At the top of a generator's shaft, this piece holds the slip rings' hub down on its shoulder. The hub's flat top, from radius 55 to 74 about the shaft's axis, stands 2 mm above the shaft's end, which has a 50 bore and four M10 threads at radius 41, at 45° and every 90°, each screw drawn to 25 kN; an insulating sleeve of 150 bore surrounds it. Two rotor cables come up the bore, 10 either side of the axis, and the cleats that grip them are screwed to this piece with four M5 at ±32 along the cables' line and ±9 across it; the shaft turns at 600 r/min, at worst 1,200, and 50 pieces are wanted a year.

The screws pull at radius 41 and the hub supports the plate from radius 55, so the plate is dished over a lever of 14. The moment across a section is 100,000·14/2π = 223 N m. At 12 thick, on a section through a screw hole, the stress at the bore is 6M/(t²·r·[ln(70/25) − ln(46.5/35.5)]) = 490 MPa. Mild steel would yield, and so would soft-annealed 42CrMo4, so I take 42CrMo4 quenched and tempered, which yields at 550 MPa or more in this size, turned from hollow bar.

The outside is 140, which covers most of the hub's top and stays 5 clear of the sleeve. The bore repeats the shaft's 50, and its upper edge has a 1 mm chamfer where the cables come out.

Four 11 holes pass the clamping screws. The cleats' four M5 threads go right through the plate.

The model, in build123d:

```python
"""End plate."""

from build123d import *

CLEAR = {4: 4.5, 5: 5.5, 6: 6.6, 8: 9, 10: 11, 12: 13.5, 16: 17.5}
EDGE = 1
SHAFT_BORE = 50
END_PLATE_D, END_PLATE_T, END_SCREW_R = 140, 12, 41
CLEAT_SCREWS = (32, 9)


def around(count, first=0):
    return [first + 360 * k / count for k in range(count)]


DIAGONAL_AS = around(4, 45)


def upright(angle, r=0, z=0, side=0):
    """A place with x pointing outward and z up."""
    return Rot(0, 0, angle) * Pos(r, side, z)


def circle_of(angles, r, z=0):
    return Locations(*[upright(a, r, z) for a in angles])


def annulus(outer, inner, z=0):
    with BuildSketch(Plane.XY.offset(z)) as ring:
        Circle(outer)
        Circle(inner, mode=Mode.SUBTRACT)
    return ring.sketch


def cleat_screws():
    return GridLocations(*[2 * half for half in CLEAT_SCREWS], 2, 2)


with BuildPart() as plate:
    extrude(annulus(END_PLATE_D / 2, SHAFT_BORE / 2), amount=END_PLATE_T)
    chamfer(plate.edges().group_by(Axis.Z)[-1], EDGE)
    with circle_of(DIAGONAL_AS, END_SCREW_R):
        Hole(CLEAR[10] / 2)
    with cleat_screws():
        Hole(5 / 2)

result = plate.part
```
